The mains switch and the display of an air dryer sit side by side in a painted steel front panel. They need a common printed ground that also carries the air-flow diagram. Positions in mm, x right from the panel's middle, z above the floor:
- Switch: panel cut-out 22.2 × 30.2 at x −113, z 823; its bezel is 28 × 40.
- Display: cut-out 71 × 29 at x −31.5, z 813; bezel 76 × 35.
- Both bezels seat on this part. The switch's catches grip 1.1 mm in all, of which the panel takes 0.8.
- Diagram: at least 75 wide, to the right of the display.
- The air grille ends at z 776.5, and the lid's skirt hangs down to z 879.
- It is wiped clean of workshop dust, at 5 to 40 °C, and bears no load.
- Yearly need: 1200.

Self-adhesive PET film, 0.3 mm thick, fills exactly what the switch's catches leave over the panel: 1.1 − 0.8 mm. It is laser cut, so 1200 a year need no die.

The film measures 246 × 87 mm. It stays 3.5 mm above the grille and 12 mm below the lid's skirt, and leaves 81 mm to the right of the display's bezel for the diagram.

Each window is 1 mm larger all round than the cut-out behind it: 24.2 × 32.2 and 73 × 31 mm. Film stuck on slightly askew then does not hang into the opening and block the switch or the display. The bezels still cover the cut edges, by 1.5 mm at the tightest place, the display's sides.

The outer corners are rounded to 3 mm, because a sharp corner of film is the first to lift when it is wiped.

The part in FreeCAD (millimetres):

```python
"""Fascia. Its origin is the middle of the film's back, at x -35.5, z 823.5 on the panel; y points up, and z out of the panel."""

import FreeCAD as App
import Part
from FreeCAD import Vector

FILM = 0.3
FASCIA_SIZE, FASCIA_AT, FASCIA_CORNER, FASCIA_MARGIN = (246, 87), (-35.5, 823.5), 3, 1
ROCKER_AT, ROCKER_CUTOUT = (-113, 823), (22.2, 30.2)
CONTROLLER_AT, CONTROLLER_CUTOUT = (-31.5, 813), (71, 29)


def inset(size, margin):
    return size[0] - 2 * margin, size[1] - 2 * margin


def rounded_plate(size, radius, x=0, y=0):
    """A plate of the film's thickness, centred on x, y, with rounded corners."""
    width, height = size
    plate = Part.makeBox(width, height, FILM, Vector(x - width / 2, y - height / 2, 0))
    corners = [e for e in plate.Edges if abs(e.CenterOfMass.z - FILM / 2) < 1e-6]
    return plate.makeFillet(radius, corners)


part = rounded_plate(FASCIA_SIZE, FASCIA_CORNER)
for (x, z), size in ((ROCKER_AT, ROCKER_CUTOUT), (CONTROLLER_AT, CONTROLLER_CUTOUT)):
    part = part.cut(
        rounded_plate(inset(size, -FASCIA_MARGIN), FASCIA_MARGIN, x - FASCIA_AT[0], z - FASCIA_AT[1])
    )

result = part
Part.show(result)
```
